Please design the output half of a robot reducer. Depths count from its output face.

- **Driven arm:** 140 H7 recess; M10 screws ±9° on a 117 circle and ±27° on 122 about three middles, 60° from the cranks; one 6 mm dowel at radius 52.5 on a middle.
- **Lip seal:** 140 shaft, 20 to 28 deep.
- **Main bearing:** 120 bore, 28.7 to 44.7 deep; shoulder to 131.
- **Three cranks, radius 36:** 35 mm cups ending 31.55 deep, then 1.5 mm DIN 472 circlips; 55 mm gears with clips, 16 to 24 deep.
- **Pinion:** 22 mm, central.
- **Two discs, 44.7 to 63 deep, orbiting 1.25 mm:** windows at the middles, inside radius 58.75 and 22.75 from the crank lines, corners 7.75.
- **Hold flange, 63 deep:** M10 screws reaching 15 mm in, radius 47, ±15° from the middles; 8 mm dowels, radius 37, 12 deep.

Peak 1,250 N m, tilting 1,600 N m, greased. 4,000 a year.

Posts, pocket and bearing seat all share the arm's load, so they are one piece. 42CrMo4 is forged with the pocket and posts roughly formed, which saves milling them from solid.

The posts are what three 49 mm slots leave of a 114 mm circle, with 6 mm corners. That is 1.75 mm inside the disc windows all round, so 0.5 mm remains after the orbit.

An 88 mm pocket, 24 mm deep, and three 57 mm lobes take the gears with 1 mm to spare at their tips. The lobes leave 5.5 mm of outer wall and 3 mm beside the nearest M10 threads. A 28 mm passage clears the pinion.

The bearing seat is 120.02 mm for a press fit. Three 3 mm holes open behind the inner ring, so that it can be pushed off. Seats and dowel holes are finished with the hold flange screwed on, which keeps each crank's two bores in line.

The part in CadQuery (millimetres):

```python
"""Carrier. The output face is at z = 84 and looks up, so a depth in the brief is 84 less z. A crank lies on +X."""

from math import cos, radians, sin, tan
import cadquery as cq

edge = 0.5  # broken edges and lead-ins
ring_z = 21
disc_t = 9
disc_gap = 0.1
ring_w = 2 * disc_t + 3 * disc_gap
ring_top = ring_z + ring_w
main_bore = 120
main_w = 16
main_seat_d = main_bore + 0.02  # m5
shoulder_d = 131
knock_d, knock_r = 3, 62.5  # three holes behind the inner ring, to push it off its seat
taper_d = 35
taper_w = 11.75
cup_seat_d = taper_d - 0.02  # N7, since the load goes round in the cup
washer_t = 1.4
bore_clip_t, bore_groove_d, bore_groove_w = 1.5, 37, 1.6  # DIN 472, 35
shoulder_z = ring_top + main_w
upper_clip_z = ring_top + washer_t + taper_w
carrier_d = 140  # h7 pilot in the driven arm
carrier_top = 84
carrier_edge, carrier_edge_angle = 1.5, 30  # lead-in of the pilot, and seat of the seal's fitting sleeve
shoulder_step = 1
cranks = 3
crank_r = 36
pocket_d, pocket_z, pocket_root_r, pocket_edge = 88, 60, 8, 2.5
lobe_d, lobe_z = 57, 59.5
passage_d = 28  # for the motor's pinion
face_thread_d, face_mouth_d = 10, 10.8
face_thread_depth, face_drill_depth = 15, 19.5
face_rows = ((117, 9), (122, 27))  # circle, and angle to each side of a land's middle
index_d, index_r = 6, 52.5
index_depth = 10
post_d, post_gap, post_corner_r = 114, 49, 6
screw_d = 10
screw_r = 47
screw_angle = 15
post_thread_depth, post_drill_depth = 18, 22.5
dowel_d = 8
dowel_r = 37
dowel_depth = 12
dowel_press_d = dowel_d - 0.02  # in the posts; the hold flange has H7
ream_stock = 0.2
tap_pitch = {6: 1, 8: 1.25, 10: 1.5}
drill_point = 140
carrier_lead = carrier_edge / tan(radians(carrier_edge_angle))


def polar(r, angle):
    return r * cos(radians(angle)), r * sin(radians(angle))


crank_angles = [k * 360 / cranks for k in range(cranks)]
land_angles = [a + 180 / cranks for a in crank_angles]
crank_spots = [polar(crank_r, a) for a in crank_angles]
face_spots = [polar(d / 2, a + side * off) for a in land_angles for d, off in face_rows for side in (-1, 1)]
index_spot = polar(index_r, land_angles[1])
screw_spots = [polar(screw_r, a + side * screw_angle) for a in land_angles for side in (-1, 1)]
dowel_spots = [polar(dowel_r, a) for a in land_angles]
knock_spots = [polar(knock_r, a) for a in crank_angles]


def blind_hole(d, depth, mouth_d, drill_d, drill_depth):
    """A chamfered hole down from z = 0. It ends in the point of its drill, which may go deeper than the thread or seat."""
    tip = drill_depth + drill_d / 2 / tan(radians(drill_point / 2))
    mouth = (mouth_d - d) / 2
    points = [(0, 0), (mouth_d / 2, 0), (d / 2, -mouth), (d / 2, -depth), (drill_d / 2, -depth), (drill_d / 2, -drill_depth), (0, -tip)]
    return cq.Workplane("XZ").polyline(points).close().revolve(360, (0, 0), (0, 1))


def at_spots(tool, spots, z=0):
    """Copies of a tool at (x, y) spots, with its origin at height z."""
    return (
        cq.Workplane("XY", origin=(0, 0, z))
        .pushPoints(spots)
        .eachpoint(lambda loc: tool.val().moved(loc), True)
    )


step_z = shoulder_z + shoulder_step
core_d = screw_d - tap_pitch[screw_d]

body = (
    cq.Workplane("XZ")
    .moveTo(passage_d / 2, ring_top)
    .lineTo(main_seat_d / 2 - edge, ring_top)
    .lineTo(main_seat_d / 2, ring_top + edge)
    .lineTo(main_seat_d / 2, shoulder_z)
    .lineTo(shoulder_d / 2, shoulder_z)
    .lineTo(shoulder_d / 2, step_z)
    .lineTo(carrier_d / 2 - edge, step_z)
    .lineTo(carrier_d / 2, step_z + edge)
    .lineTo(carrier_d / 2, carrier_top - carrier_lead)
    .lineTo(carrier_d / 2 - carrier_edge, carrier_top)
    .lineTo(pocket_d / 2 + pocket_edge, carrier_top)
    .lineTo(pocket_d / 2, carrier_top - pocket_edge)
    .lineTo(pocket_d / 2, pocket_z + pocket_root_r)
    .tangentArcPoint((pocket_d / 2 - pocket_root_r, pocket_z), relative=False)
    .lineTo(passage_d / 2 + edge, pocket_z)
    .lineTo(passage_d / 2, pocket_z - edge)
    .close()
    .revolve(360, (0, 0), (0, 1))
)

# The three posts: what three slots along the cranks leave of a circle.
post_outlines = (
    cq.Sketch()
    .circle(post_d / 2)
    .parray(post_d / 2, 0, 360, cranks)
    .rect(post_d, post_gap, mode="s")
    .reset()
    .vertices()
    .fillet(post_corner_r)
    .reset()
)
posts = cq.Workplane("XY", origin=(0, 0, ring_z)).placeSketch(post_outlines).extrude(ring_w)
carrier = body.union(posts).faces("<Z").edges().chamfer(edge)  # lead-ins for the discs

# seats of the upper cups, with their clip grooves, and room for the spur gears
groove_z = upper_clip_z + bore_clip_t - bore_groove_w
crank_bore = (
    cq.Workplane("XZ")
    .polyline([
        (0, ring_top),
        (cup_seat_d / 2 + edge, ring_top),
        (cup_seat_d / 2, ring_top + edge),
        (cup_seat_d / 2, groove_z),
        (bore_groove_d / 2, groove_z),
        (bore_groove_d / 2, groove_z + bore_groove_w),
        (cup_seat_d / 2, groove_z + bore_groove_w),
        (cup_seat_d / 2, lobe_z),
        (lobe_d / 2, lobe_z),
        (lobe_d / 2, carrier_top),
        (0, carrier_top),
    ])
    .close()
    .revolve(360, (0, 0), (0, 1))
)
carrier = carrier.cut(at_spots(crank_bore, crank_spots))

# under the spur gears
knock_holes = (
    cq.Workplane("XY", origin=(0, 0, shoulder_z))
    .pushPoints(knock_spots)
    .circle(knock_d / 2)
    .extrude(lobe_z - shoulder_z)
)
carrier = carrier.cut(knock_holes)

# output face
face_hole = blind_hole(face_thread_d, face_thread_depth, face_mouth_d, core_d, face_drill_depth)
index_hole = blind_hole(index_d, index_depth, index_d + edge, index_d - ream_stock, index_depth + 1)
carrier = carrier.cut(at_spots(face_hole, face_spots, carrier_top)).cut(at_spots(index_hole, [index_spot], carrier_top))

# post ends
screw_hole = blind_hole(screw_d, post_thread_depth, face_mouth_d, core_d, post_drill_depth).rotate((0, 0, 0), (1, 0, 0), 180)
dowel_hole = blind_hole(
    dowel_press_d, dowel_depth, dowel_d + 2 * edge, dowel_d - ream_stock, dowel_depth + 1
).rotate((0, 0, 0), (1, 0, 0), 180)
carrier = carrier.cut(at_spots(screw_hole, screw_spots, ring_z)).cut(at_spots(dowel_hole, dowel_spots, ring_z))

result = carrier
```
